- Handle, front guard and fuse carrier of a three-pole switch. Datum: base centre, y toward the handle, z from the mounting plate.
- Hinge: 6 mm pins at y = -101, z = 47.5, in slots x = 82.5 to 90.1 on both sides. Opens 70°, stopped under beams at z = 56.5, then lifts off.
- Base rim: 184 x 230, z = 64.
- Links at x = 0, ±57, middle y = 5. Grip lugs 62 ± 2.5 apart inside, 2.5 thick, necks 6, heads 20 x 10 from z = 82.
- Arc chambers below: y = 47 to 94.5, tops at z = 88.
- Terminal shields below: 159.8 wide, decks at z = 65.5, lips round the lower blade slots to z = 70. Phase walls between the links: x = ±28.5, 1.6 thick, y = -34 to 44, tops at z = 87.
- Window 174.6 x 125.6 snaps in from y = -61 to 65.
- Three spring catches: 2.9 screws at y = 75, seats at z = 95.5.
- Pull 200 N; push 350 N when shut; 150 N across it when open.
- 30,000 a year, flame-retardant.

The pull has to overcome all the jaws, so the grip sits as far from the hinge as is practical: its middle is 239 mm from the pins. It is a ribbed channel across a 111 mm opening, and 350 N gives about 52 MPa. Flame-retardant PA6-GF30 carries that and insulates.

Two mould slides form the sunk side panels and the hooks. The hooks are 4.9 mm thick at the root and, with the draft, 4.4 mm at their lowest point, with flared 6.7 mm forks that find the pins. Their necks taper and have an 8 mm root radius, to spread the bending when the open handle is leaned on.

Each lug hangs on two ledges under its head, with pads above it. The mould reaches the ledges through the window opening. The upper lug sets the link's position. The lower carrier is 5 mm longer to take up the links' spread. Ramps lead the lugs in.

CAD program (CadQuery, mm):

```python
"""Cover."""

from math import cos, hypot, radians, sin, sqrt, tan
import cadquery as cq

WALL = 2.5
DRAFT = 0.5
PLAY = 0.2
SIDE, END, RIM = 92, 115, 64  # half width, half length and height of the base
PITCH = 57
POLES = (-PITCH, 0, PITCH)
FUSE_Y = 5
BLADE_Z = 42  # lower edge of the blades
LUG_IN, LUG_T, LUG_NECK, LUG_W, LUG_H = 31, 2.5, 6, 20, 10
LUG_Z = BLADE_Z + 40  # underside of the grip lugs' heads
LUG_TOP = LUG_Z + LUG_H
LUG_FACES = (FUSE_Y - LUG_IN - LUG_T, FUSE_Y + LUG_IN)  # their faces toward the hinge
SPREAD = 2.5  # a link may be so much longer or shorter, over its lugs and over its blades
INNER = 80.6  # between the hollow side walls, at the rim
ROOF_Y, ROOF_Z, STOP_Z = -87.5, 60, 56.5  # in the base: a beam at the end of each hinge slot holds the open cover's hook down
PIVOT_Y = -101
PIVOT_Z = 47.5
OPEN = 70
FORK_W, FORK_TIP, FORK_FLARE, FORK_BACK, STOP_L, BEVEL_L = 6.7, 4, 2, 10, 4.5, 24.5
NECK_R, THROAT_R, HEEL_R, ROOT_R = (16.2, 46), 3.5, 2, 8
NECK_AT = (15.5, 4.5)  # centre of the neck's inner edge, from the pivot: the neck tapers, and springs evenly when the cover falls open
HOOK_X, HOOK_END = (84, 89.3), -47
DECK = 65.5
TOP, NOSE_Y, NOSE_Z, KNEE_Y = 114, -90, 85, -41
HANDLE_Y, HANDLE_Z, GRIP_Z = 149, 96, 100.5
WELL_X, WELL_Y, GRIP_Y, GRIP_BOW = 55.5, 89, 127, 4  # the opening for the hand
HOOD_Y, HOOD_Z = 101, 93  # deep in that opening a step covers the arc chutes
EDGE_R, GRIP_R, PANEL = 1.5, 2, 2
ROOM_X, CLEAR_Z = 87.9, DECK + 0.5
TAB_Y, TAB_X = (75, 81), 97.5
FRAME_X, FRAME_Y = 87.8, (-61, 65)  # the window's opening
FLANGE_ZS = (88, 94.5)  # lower edges of its front and rear flanges
RIB_X, RIB_T, RIB_BAY = 25.8, 2.4, (-36, 56)  # the phase ribs are cut back over the links
RAIL_X, RAIL_Z, RAIL_TOP, RAIL_STEP, RAIL_RAISED = (11, 14.5), LUG_Z - 1.8, 107, 43, 90
CRADLE_L, CRADLE_TOP, STOP_T, LEAD_L, LEAD_H = 7, 100.5, 3, 3, 1.2
PAD_X, PAD_Z, PAD_RAMP = (1.4, 3.2), LUG_TOP + 0.3, (7, 4)
CRADLES = [(LUG_FACES[0] - SPREAD, 2 * SPREAD), (LUG_FACES[1], 0)]  # place and added length: the lower one takes up the spread
SLOPE = (TOP - NOSE_Z) / (KNEE_Y - NOSE_Y)
LEAF_W = 16
LEAF_Z = 95.5
LEAF_SCREW = 75
PANE_T = 2
PANE_NOSE = 106
PANE_SKIRT = 5
FAR = 200  # beyond the product


def lean(height):
    return height * tan(radians(DRAFT))


def span(middle, width):
    return middle - width / 2, middle + width / 2


def rectangle(us, vs):
    us, vs = sorted(us), sorted(vs)
    return [(us[0], vs[0]), (us[1], vs[0]), (us[1], vs[1]), (us[0], vs[1])]


def prism(outline, axis, start, end, draft=DRAFT):
    """An outline in the other two axes, extruded from start to end; it narrows by the draft on the way."""
    plane, way = {"x": ("YZ", 1), "y": ("XZ", -1), "z": ("XY", 1)}[axis]
    base = cq.Workplane(plane).workplane(offset=way * start)
    solid = base.polyline(outline).close().extrude(abs(end - start), taper=draft)
    return solid if way * (end - start) > 0 else solid.mirror(plane, base.plane.origin)


def block(xs, ys, zs, axis="z", draft=DRAFT):
    """A box that narrows along the axis, from the first value of that axis to the second."""
    ranges = {"x": xs, "y": ys, "z": zs}
    ends = ranges.pop(axis)
    return prism(rectangle(*ranges.values()), axis, *ends, draft)


def box(xs, ys, zs):
    return block(xs, ys, zs, draft=0)


def post(x, y, d, start, end):
    """A drafted round boss or pin, d across at its start."""
    height = abs(end - start)
    cone = cq.Solid.makeCone(d / 2, d / 2 - lean(height), height, cq.Vector(x, y, start), cq.Vector(0, 0, end - start))
    return cq.Workplane(obj=cone)


def both(shape):
    return shape.mirror("YZ", union=True)


def cover_side(x, inset=0):
    """The cover's outline, seen from the side."""
    heel = END - 0.4
    points = [(NOSE_Y - lean(NOSE_Z - RIM), RIM), (heel, RIM), (heel + lean(HANDLE_Z - RIM), HANDLE_Z), (HANDLE_Y, HANDLE_Z), (HANDLE_Y - lean(TOP - HANDLE_Z), TOP), (KNEE_Y, TOP), (NOSE_Y, NOSE_Z)]
    side = cq.Workplane("YZ").workplane(offset=x).polyline(points).close()
    return side.offset2D(-inset, "intersection") if inset else side


def cover_body():
    return (
        cover_side(-SIDE)
        .extrude(2 * SIDE)
        .edges()
        .filter(lambda e: e.Center().z > (RIM if e.Center().y < 0 else HANDLE_Z) + 1)
        .fillet(EDGE_R)
    )


def below_roof(wall):
    """All that lies under the cover's top and slope, a wall's thickness down."""
    drop = wall * sqrt(1 + SLOPE**2)
    return prism([(NOSE_Y, RIM - 1), (END, RIM - 1), (END, TOP - wall), (KNEE_Y + (drop - wall) / SLOPE, TOP - wall), (NOSE_Y, NOSE_Z - drop)], "x", -SIDE, SIDE, 0)


def hand_opening(grow, bottom):
    """The opening for the hand, from the top down; the grip's side of it is bowed."""
    x, y = WELL_X + grow, GRIP_Y + grow
    return (
        cq.Workplane("XY", origin=(0, 0, TOP))
        .moveTo(-x, y)
        .lineTo(-x, WELL_Y - grow)
        .lineTo(x, WELL_Y - grow)
        .lineTo(x, y)
        .threePointArc((0, y + GRIP_BOW), (-x, y))
        .close()
        .extrude(TOP - bottom, taper=DRAFT)
        .mirror("XY", (0, 0, TOP))
    )


def nose_bevel(xs, height):
    """What is taken off the nose's foot, so that with the cover open it lies level at that height."""
    under = box(xs, (-BEVEL_L, 0), (ROOF_Z - PIVOT_Z, height - PIVOT_Z))
    return under.rotate((0, 0, 0), (1, 0, 0), -OPEN).translate((0, PIVOT_Y, PIVOT_Z))


def over_hood():
    return block((-WELL_X, WELL_X), (WELL_Y, HOOD_Y + 1), (GRIP_Z, HOOD_Z))


def cover_hollows():
    """What is cored out from below: the room for the fuses, the well for the fingers, and the grip."""
    x, y, back = WELL_X + 2.4, WELL_Y - 2.4, END - WALL
    plan = [(-ROOM_X, NOSE_Y + 2.3), (ROOM_X, NOSE_Y + 2.3), (ROOM_X, back), (x, back), (x, y), (-x, y), (-x, back), (-ROOM_X, back)]
    room = prism(plan, "z", RIM, TOP).intersect(below_roof(WALL))
    room = room.union(block((-INNER, INNER), (0, HOOD_Y - 2.4), (RIM, HOOD_Z - WALL)))
    fingers = block((-WELL_X - lean(GRIP_Z - RIM), WELL_X + lean(GRIP_Z - RIM)), (HOOD_Y - lean(HOOD_Z - RIM), FAR), (RIM, GRIP_Z))
    cells = [block(span(k * WELL_X / 2, WELL_X / 2 - 2), (GRIP_Y, HANDLE_Y - WALL), (GRIP_Z, TOP - WALL)) for k in (-1.5, -0.5, 0.5, 1.5)]
    bar = hand_opening(WALL, GRIP_Z - 1)
    bevels = [nose_bevel((-SIDE, SIDE), RIM), nose_bevel((-INNER, INNER), DECK + 0.1)]  # it lands on the corner posts, and slides off over the shield
    return [room, fingers, *(cell.cut(bar) for cell in cells), box((-INNER, INNER), (-FAR, FAR), (RIM, CLEAR_Z)), *bevels]


def cover_panels():
    """The sunk panel of one skirt, and the pocket in the handle's arm."""
    pocket = block((SIDE - PANEL, WELL_X + WALL), (END + PLAY, HANDLE_Y - WALL - PLAY), (HANDLE_Z + WALL, TOP - WALL), "x")
    return [cover_side(SIDE, WALL).extrude(-PANEL), pocket]


def window_opening():
    return block((-ROOM_X, ROOM_X), (FRAME_Y[0] - 0.6, FRAME_Y[1] + 0.6), (RIM, TOP))


def window_bed():
    """The room for the window, down to the ribs that it lies on."""
    front, back = FRAME_Y
    under, low = TOP - PANE_T, PANE_NOSE - PANE_SKIRT - PLAY
    notch = TOP - PANE_SKIRT - PLAY
    line = [(front - 1, low), (front + 3, low), (front + 3.3, low + 2.5), (KNEE_Y + 1, under),
            (back - 3.3, under), (back - 3, notch), (back + 1, notch), (back + 1, TOP), (front - 1, TOP)]
    rails = [*line[:2], (KNEE_Y, RAIL_TOP), (back + 1, RAIL_TOP), *line[-2:]]
    above = prism(line, "x", -SIDE, SIDE, 0)
    for x in POLES:
        above = above.union(prism(rails, "x", *span(x, 2 * RAIL_X[1] + 2), 0))
    above = above.union(both(box((HOOK_X[0] - 1, SIDE), (front, HOOK_END + 1), (low, TOP))))
    return block((-FRAME_X, FRAME_X), (front - 0.3, back + 0.3), (TOP, low - 1)).intersect(above)


def under_pads(extra):
    """Over a grip lug whose face lies at y = 0: the slot for its neck, up to the pads and their ramps."""
    seat = LUG_T + PLAY + extra
    end = seat + PAD_RAMP[0]
    side = [(-0.6, RAIL_Z - 1), (end, RAIL_Z - 1), (end, PAD_Z + PAD_RAMP[1]), (seat, PAD_Z), (-0.45, PAD_Z)]
    return prism(side, "x", *span(0, LUG_NECK + 3 * PLAY), 0)


def cradle_room(extra):
    """The room above a cradle's ledges; it ramps their ends, and leaves a gusset where they meet the rails."""
    end = CRADLE_L + extra
    room = block(span(0, 2 * RAIL_X[0] + 1.2), (-STOP_T - 1, LUG_T + PAD_RAMP[0] + extra + 1), (TOP, LUG_Z))
    ramp = prism([(end - LEAD_L, LUG_Z), (end + PLAY, LUG_Z - LEAD_H), (end + PLAY, LUG_Z)], "x", *span(0, LUG_W + 1), 0)
    return room.faces("<Z").edges("|Y").chamfer(0.8).union(ramp)


def cradle(extra):
    """For an NH1 grip lug: a stop, two ledges under its head and two pads over it, all with lead-ins."""
    x, neck, back, end = sum(RAIL_X) / 2, LUG_NECK / 2, -STOP_T - PLAY, CRADLE_L + extra
    return (
        box((-x, x), (back, end), (RAIL_Z, LUG_Z + 1))
        .cut(cradle_room(extra))
        .cut(prism([(-neck, end - LEAD_L), (neck, end - LEAD_L), (neck + 2, end), (-neck - 2, end)], "z", RAIL_Z, LUG_Z, 0))
        .union(block((-x, x), (back, -PLAY), (LUG_Z, CRADLE_TOP)))
        .union(both(block(PAD_X, (-1, LUG_T + PAD_RAMP[0] + extra), (PAD_Z, CRADLE_TOP))))
        .cut(under_pads(extra))
    )


def hook_disc(r, at=(0, 0)):
    plane = cq.Plane((HOOK_X[0], *at), (0, -1, 0), (1, 0, 0))
    return cq.Workplane(plane).circle(r).extrude(HOOK_X[1] - HOOK_X[0])


def hinge_hook():
    """The hinge hook: a flared fork, an arm that meets the base's beam when the cover is open, and a swan neck."""
    stop, reach, slot = STOP_Z - PIVOT_Z, 2 * NECK_R[1], FORK_W / 2
    mouth, root = slot + FORK_FLARE, RIM - PIVOT_Z
    c, s = cos(radians(OPEN)), sin(radians(OPEN))
    back = [(-FORK_BACK * c - z * s, -FORK_BACK * s + z * c) for z in (0, -reach)]
    flare = [(0, slot), (FORK_FLARE - FORK_TIP, slot), (-FORK_TIP - 1, mouth + 1)]
    arm = (
        prism([(-FORK_TIP, -mouth - 1), *back, (reach, stop), (ROOF_Y - PIVOT_Y - STOP_L, stop), (-FORK_TIP, stop - 1)], "x", *HOOK_X, 0)
        .cut(prism([*flare, *((u, -v) for u, v in flare[::-1])], "x", *HOOK_X, 0))
        .rotate((0, 0, 0), (1, 0, 0), -OPEN)
        .cut(hook_disc(slot))
    )
    hook = (
        box(HOOK_X, (NOSE_Y - PIVOT_Y, FAR), (-FAR, root + 1))
        .cut(hook_disc(NECK_R[0], NECK_AT))
        .union(arm)
        .intersect(hook_disc(NECK_R[1]))
        .union(box(HOOK_X, (sum(NECK_R) / 2, HOOK_END - PIVOT_Y), (root, root + 1)))
    )

    def in_throat(edge):
        at = edge.Center()
        return abs(hypot(at.y - NECK_AT[0], at.z - NECK_AT[1]) - NECK_R[0]) < 0.01 and at.z < 0

    hook = hook.edges("|X").filter(in_throat).fillet(THROAT_R)
    hook = hook.edges("|X").edges(cq.selectors.NearestToPointSelector((sum(HOOK_X) / 2, NECK_R[1], root))).fillet(ROOT_R)
    hook = hook.edges("|X").edges("<Z").fillet(HEEL_R)
    return hook.translate((0, PIVOT_Y, PIVOT_Z))


def beside_hook():
    """All that lies outside the hook's drafted inner face."""
    return block((HOOK_X[0], FAR), (-FAR, HOOK_END), (PANE_NOSE, 0))


front, back = FRAME_Y
roof = TOP - WALL + 0.5
cover = cover_body().cut(hand_opening(lean(TOP - GRIP_Z), GRIP_Z))
cover = cover.newObject(cover.faces(">Z").val().innerWires()[0].Edges()).fillet(GRIP_R)
for hollow in [*cover_hollows(), window_opening(), over_hood()]:
    cover = cover.cut(hollow)

# flanges round the window, phase ribs, and two rails over each fuse
ribs = [block((-ROOM_X - 1, ROOM_X + 1), ys, (roof, z)) for ys, z in zip(((front - WALL, front), (back, back + WALL)), FLANGE_ZS)]
ribs.append(both(
    block(span(RIB_X, RIB_T), (NOSE_Y + 2, HOOD_Y - 1), (roof, CLEAR_Z))
    .cut(block((0, FAR), RIB_BAY, (RIM, LUG_Z - 1)))
    .cut(box((0, FAR), (WELL_Y - 1, FAR), (HOOD_Z - 1, TOP)))
))
raised = block((-FAR, FAR), (RAIL_STEP, FAR), (RIM, RAIL_RAISED)).edges(">Z").edges("<Y").fillet(WALL)
ribs += [block([x + way * r for r in RAIL_X], (front - 1, back + 1), (roof, RAIL_Z)).cut(raised) for x in POLES for way in (-1, 1)]
ribs.append(both(beside_hook().intersect(box((0, ROOM_X + 1), (NOSE_Y + 1, 0), (RIM, TOP)))))
inside = below_roof(1)
for rib in ribs:
    cover = cover.union(rib.intersect(inside))
cover = cover.cut(window_bed())

for y, extra in CRADLES:
    room, holder = cradle_room(extra), cradle(extra)
    for x in POLES:
        cover = cover.cut(room.translate((x, y, 0))).union(holder.translate((x, y, 0)))

for x in POLES:  # the catch's boss, and its notch in the flange
    cover = (
        cover.union(post(x, LEAF_SCREW, 6.6, roof, LEAF_Z))
        .cut(post(x, LEAF_SCREW, 2.4, LEAF_Z, TOP - WALL))
        .cut(box(span(x, LEAF_W + 2 * PLAY), (back - 1, back + 4), (RAIL_RAISED, LEAF_Z + 0.5)))
    )

for panel in cover_panels():
    cover = cover.cut(both(panel))
cover = cover.union(both(hinge_hook().intersect(beside_hook())))

# the tab for the optional auxiliary switch
root = SIDE - PANEL - 0.5
tab = (
    prism([(root, RIM + 0.3), (TAB_X, RIM + 0.6), (TAB_X, RIM + 4), (SIDE + 1, RIM + 4.3), (root, RIM + 7.5)], "y", *TAB_Y, 0)
    .intersect(block((root, FAR), TAB_Y, (0, TOP), "x"))
    .faces(">X")
    .edges("|Z")
    .fillet(2.5)
)
cover = cover.union(both(tab))

result = cover
```
